- Seals the lid of a cast-resin switch housing that is filled once and never topped up.
- Groove in the lower half: 6 wide and 3.2 deep, a rounded rectangle whose outer edge measures 235 x 645 with corners of 17.5.
- The lid's face is flat and closes right down onto the lower half; ten M8 bolts pull it tight.
- Inside: dry SF6 at 0.4 bar above the air outside, which pushes the seal outward.
- Indoors, damp, for the life of the switch, without maintenance.
- 500 a year.

A seal for life should have no joint, so I cut a closed loop from EPDM sheet rather than gluing cord. One stroke of a steel-rule die does it; such a die is cheap enough for 500 a year. The middle of the sheet is waste, which I accept.

The section is 4 x 4 mm. In a groove 3.2 deep the lid squeezes it by 0.8 mm, or 20 %, enough to follow small waves in the castings. Rubber hardly changes its volume, so it needs somewhere to go: 16 mm² in a groove of 19.2 mm² fills 83 %, and the lid can still close resin on resin.

The loop's outer edge matches the groove's outer wall, 235 x 645. The gas then presses the rubber against a wall that already supports it, and the 2 mm of free width lies on the inside.

The part in build123d (millimetres):

```python
"""Gasket."""

from build123d import *

CUT = Mode.SUBTRACT
TANK_R = 118
TANK_Y = 124
TANK_END = 770
GASKET = 4


def gasket_band(width, z, amount, mode=Mode.ADD):
    """A band round the housing's mouth; the gas presses the gasket against the groove's outer wall."""
    with BuildSketch(Plane.XY.offset(z)) as band:
        with Locations((0, (TANK_Y + TANK_END) / 2)):
            for inset, how in ((0.5, Mode.ADD), (0.5 + width, CUT)):
                RectangleRounded(2 * (TANK_R - inset), TANK_END - TANK_Y - 2 * inset, 18 - inset, mode=how)
    extrude(band.sketch, amount, mode=mode)


with BuildPart() as gasket:
    gasket_band(GASKET, 0, GASKET)

result = gasket.part
```
